- Mounts a small gearmotor to a hollow plate and holds a separate bearing housing in line with its shaft.
- The plate is 25 mm thick: two skins, each with a 40.3 mm hole on the motor's axis. Datum: its inboard face, where the motor's face must lie.
- Motor: 36 mm across, with a 20 mm pilot 2 mm high and four M3 holes on a 28 mm circle. It must come out from the outboard side with the plate closed.
- Bearing housing: a spigot of 35.95 mm, 20 mm long, enters from outboard. Its 64 mm flange has three M4 screws on a 55 mm circle, which reach nuts in the outer skin.
- Loads: 8 N m from the motor. The housing passes on 630 N across the axis, 20 mm outboard of its seat.
- Outdoors, wet. Yearly need: 120.

Two fits must share one axis, and the motor must pass out through the plate. A cup does both. Its 40 mm outside fills the holes in both skins and is wider than the 36 mm motor, so cup and motor leave together.

It is turned from 6061. The 20.05 mm pilot seat and the 36 mm housing seat are bored in one chucking, so they can't be out of line. Both are masked when the part is anodised.

A 3 mm floor carries the motor on four 3.4 mm holes. At 8 N m each M3 screw sees 8 / (4 x 0.014) = 143 N. The 64 x 3 mm flange lies on the outer skin, and its three 4.5 mm holes let the housing's screws clamp both parts at once. The 630 N tips the housing with 12.6 N m, which the 20 mm deep seat takes as up to 630 N at the spigot's tip and 1,260 N at the mouth, next to the flange.

CAD program (CadQuery, mm):

```python
"""Motor cup."""

import cadquery as cq

CLEAR = {3: 3.4, 4: 4.5, 5: 5.5, 6: 6.6, 8: 8.5}
LEAD = 0.5  # lead-in chamfer
PLATE_X, INNER_T, CORE_T, OUTER_T = 998, 3, 20, 2
CORE_X = PLATE_X + INNER_T
OUTER_X = CORE_X + CORE_T
FACE_X = OUTER_X + OUTER_T
PLATE_T = FACE_X - PLATE_X
LIFT_PILOT = 20
LIFT_PCD = 28
CUP_D, CUP_BORE, CUP_FLOOR, CUP_FLANGE_D, CUP_FLANGE_T, CUP_PCD, CUP_SCREWS, CUP_PLAY = 40, 36, 3, 64, 3, 55, 3, 0.05  # a cup through both skins holds motor and crank housing in line

CUP_RIM, CUP_L = CUP_FLANGE_D / 2, PLATE_T + CUP_FLANGE_T  # z = 0 on the motor's face
CUP_OUT = [(CUP_D / 2 - LEAD, 0), (CUP_D / 2, LEAD), (CUP_D / 2, PLATE_T), (CUP_RIM, PLATE_T), (CUP_RIM, CUP_L)]
CUP_IN = [((LIFT_PILOT + CUP_PLAY) / 2, 0), ((LIFT_PILOT + CUP_PLAY) / 2, CUP_FLOOR), (CUP_BORE / 2, CUP_FLOOR), (CUP_BORE / 2, CUP_L - LEAD), (CUP_BORE / 2 + LEAD, CUP_L)]


def make_motor_cup():
    return (
        cq.Workplane("XZ")
        .polyline([*CUP_OUT, *reversed(CUP_IN)])
        .close()
        .revolve(360, (0, 0, 0), (0, 1, 0))
        .copyWorkplane(cq.Workplane("XY"))
        .polarArray(LIFT_PCD / 2, 45, 360, 4)
        .circle(CLEAR[3] / 2)
        .cutBlind(CUP_L)
        .polarArray(CUP_PCD / 2, 0, 360, CUP_SCREWS)
        .circle(CLEAR[4] / 2)
        .cutBlind(CUP_L)
    )


result = make_motor_cup()
```
